The cap closes the top of a robot's shoulder and moves with the fork that holds the arm. The datum is the crossing of the two shoulder axes: x outwards along the pitch axis, z up.

- The fork's cheeks have their outer faces at y ±27 mm and are 24 mm high. Each has an M3 thread at x −17, z 0, and carries four M3 button heads, 1.65 mm high, on a 16 mm circle round the arm's swing axis. The cap is let down over them from above.
- Inside the fork a servo, 41 mm wide, swings with the arm from hanging to level outwards. Its corners sweep a radius of 20 mm.
- The arm's round cover, 66 mm in bore, swings over the cap.
- The chest shell begins at x −37.
- An ornamental shoulder piece rests on top at x −14 to −6, z 32.4, while the fork pitches below it. The fork goes from 30° back to 130° forward, and on the way up the arm's cover lifts the piece off the cap.
- The cap must look like part of the suit.
- 200 a year.

Two motions shape this cap. The fork pitches under the resting shoulder piece, so the cap is round about the pitch axis. The rest stays at one height until the fork has pitched about 110°, where the cap's lower edge comes round. By then the arm's cover has lifted the shoulder piece clear. The arm's cover swings over its outer end, so that end is a half ball. Its radius of 32.4 mm leaves 0.6 mm inside the cover.

Toward the chest it runs on as a tube to x −35.5, 1.5 mm short of the shell. A window 43 mm wide in the ball lets the servo swing out with 1 mm on each side.

The wall is 1.7 mm thick, as the fork takes so much of the room inside. Only along its lower edge, from about z −10 in the tube, is it thinner, for the relief below z −5 that lets the cap down over the cheeks and their screw heads. In a full half ball this relief would thin the lower sides to nothing, and break through between x 8 and 12.5. So below z −5 the ball ends at a radius of 12.1 mm round the arm's swing axis. That leaves about 1 mm at the thinnest, and still hides the cheek and its screws, as the cheek's end is rounded to 12 mm. Two bosses reach in to the cheeks, and each takes an M3 button screw in a counterbore with 2 mm of resin under its head.

It is printed in resin and painted in the colour of the suit.

The model, in OpenSCAD:

```openscad
// Shoulder cap. Rides on the fork, and fills the top of the shoulder.

$fn = 96;

THICK = 3.04;
CLEAR_3 = 3.4;
HORN_FACE = 24;
FORK_W = 24;
CAP_R = 32.4;
CAP_LONG = 35.5;
CAP_SCREW = 17;

inner = CAP_R - 1.7;
cheek = HORN_FACE + THICK;
eps = 0.01;

module room(x0, x1, y0, y1, z0, z1) {
    translate([x0, y0, z0])
        cube([x1 - x0, y1 - y0, z1 - z0]);
}

// a rod along y
module rod(d, x, y0, y1) {
    translate([x, y0, 0])
        rotate([-90, 0, 0])
            cylinder(d = d, h = y1 - y0);
}

// half the outline of a round-ended bar, its axis on y
module half_outline(r, long) {
    intersection() {
        union() {
            circle(r);
            translate([-r, -long])
                square([2 * r, long]);
        }
        translate([0, -long - 1])
            square([r + 1, long + r + 2]);
    }
}

module shell() {
    rotate([0, 90, 0])
        rotate_extrude($fn = 192)
            difference() {
                half_outline(CAP_R, CAP_LONG, $fn = 192);
                half_outline(inner, CAP_LONG + eps, $fn = 192);
            }
}

module both_sides() {
    children();
    mirror([0, 1, 0])
        children();
}

difference() {
    union() {
        shell();
        both_sides()
            rod(9, -CAP_SCREW, cheek, inner + 1);
    }

    // screw holes, with room for the heads
    both_sides() {
        rod(CLEAR_3, -CAP_SCREW, 0, 40);
        rod(6.4, -CAP_SCREW, cheek + 2, 40);
    }

    room(-50, 50, -50, 50, -50, -FORK_W / 2);
    room(8, 50, -21.5, 21.5, -50, 22);
    room(-50, FORK_W / 2 + 0.5, -cheek - 1.9, cheek + 1.9, -50, -5);

    // the ball ends just past the cheek's round end, before the relief breaks through
    difference() {
        room(0, 50, -50, 50, -50, -5);
        rod(FORK_W + 0.2, 0, -60, 60);
    }
}
```
